In a drone's camera gimbal this part hangs the roll motor, with the camera ahead of it, from the yaw arm. Take the roll axis as datum, z forward from the shoulder of a ring whose 28.94 mm spigot enters 5 mm and has M2 threads at top and bottom at z = 2.5; the 28 mm motor fills z = 5 to 20.5 and turns from z = 9.5 on, a moving arm begins at z = 20.5, a 1.2 mm lead leaves the motor on the left at z = 7, and the yaw arm's underside is 36.5 mm above the axis with 2.8 mm holes 3.5 mm to each side at z = 15.5. About 170 g hangs 45 mm ahead of those holes and sees 3 g in a landing, in 200 gimbals a year.

The hanging load is 0.17 x 9.81 x 3 = 5 N at 45 mm, or 0.23 N m. A stem of 14 x 9 mm has 189 mm³ of section, so it sees just over 1 MPa; its size comes from the two M2.5 threads in its top, 6.5 mm deep.

Can and stem are milled from one block of 6061-T6, which keeps the axis parallel to the yaw arm without a joint.

The can is 32 mm outside and 29 mm inside. That leaves 0.5 mm round the turning motor and fits the ring's spigot. It is 20 mm long and so stays 0.5 mm behind the moving arm.

Two 2.2 mm holes take the screws into the ring. A notch 3 mm wide runs 8.5 mm in from the rear on the left, so the lead slides in with the motor and needs no threading. Fillets of 4 mm join stem and can.

The model, in build123d:

```python
"""Roll housing. A can round the roll motor, along z from its rear, with a stem toward +y up to the yaw arm."""

from build123d import *

SHEET = 2  # thickness of the gimbal's laminate plates
ARM_Z = 230
GAP = 22  # between the two plates of the drone's hub, above the gimbal
LOWER_T = 3
LOWER_TOP = ARM_Z - GAP / 2
LOWER_Z = LOWER_TOP - LOWER_T
POST_TAP = 6.5
HANGER_DROP = 13
RAIL_Z = LOWER_Z - HANGER_DROP
ROLL_Z = 88
HANG_PLATE_Z = RAIL_Z - HANGER_DROP - SHEET
GIMBAL_POST_L = 29
DAMPER_GAP = 12
UPPER_DAMPED_Z = HANG_PLATE_Z - GIMBAL_POST_L - SHEET
LOWER_DAMPED_Z = UPPER_DAMPED_Z - DAMPER_GAP - SHEET
GM_L = 15.5
GIMBAL_ARM_T = 3
YAW_ARM_Z = LOWER_DAMPED_Z - GM_L - GIMBAL_ARM_T
CAN_D = 32
CAN_BORE = 29
CAN_L = 20
CAN_NOTCH = (3, 8.5)  # width and length; the roll motor's lead leaves on the left, toward +x
STEM_T = 9
STEM_W = 14
STEM_SCREW = 3.5
BLUE_SPIGOT = 5
UP = (Align.CENTER, Align.CENTER, Align.MIN)

stem = YAW_ARM_Z - ROLL_Z
with BuildPart() as housing:
    Cylinder(CAN_D / 2, CAN_L, align=UP)
    with BuildSketch(Plane.XY.offset(CAN_L)) as sketch:
        Circle(CAN_D / 2)
        Rectangle(STEM_W, stem, align=(Align.CENTER, Align.MIN))
        fillet([v for v in sketch.vertices() if 1 < v.Y < stem - 1], 4)
    extrude(amount=-STEM_T)
    Hole(CAN_BORE / 2)
    with Locations(*[Pos(s * STEM_SCREW, stem, CAN_L - STEM_T / 2) * Rot(90, 0, 0) for s in (-1, 1)]):
        Cylinder(1.25, POST_TAP, align=UP, mode=Mode.SUBTRACT)
    with Locations(Pos(0, 0, BLUE_SPIGOT / 2) * Rot(90, 0, 0)):
        Cylinder(1.1, CAN_D + 2, mode=Mode.SUBTRACT)
    Box(CAN_D, *CAN_NOTCH, align=(Align.MIN, Align.CENTER, Align.MIN), mode=Mode.SUBTRACT)

result = housing.part
```
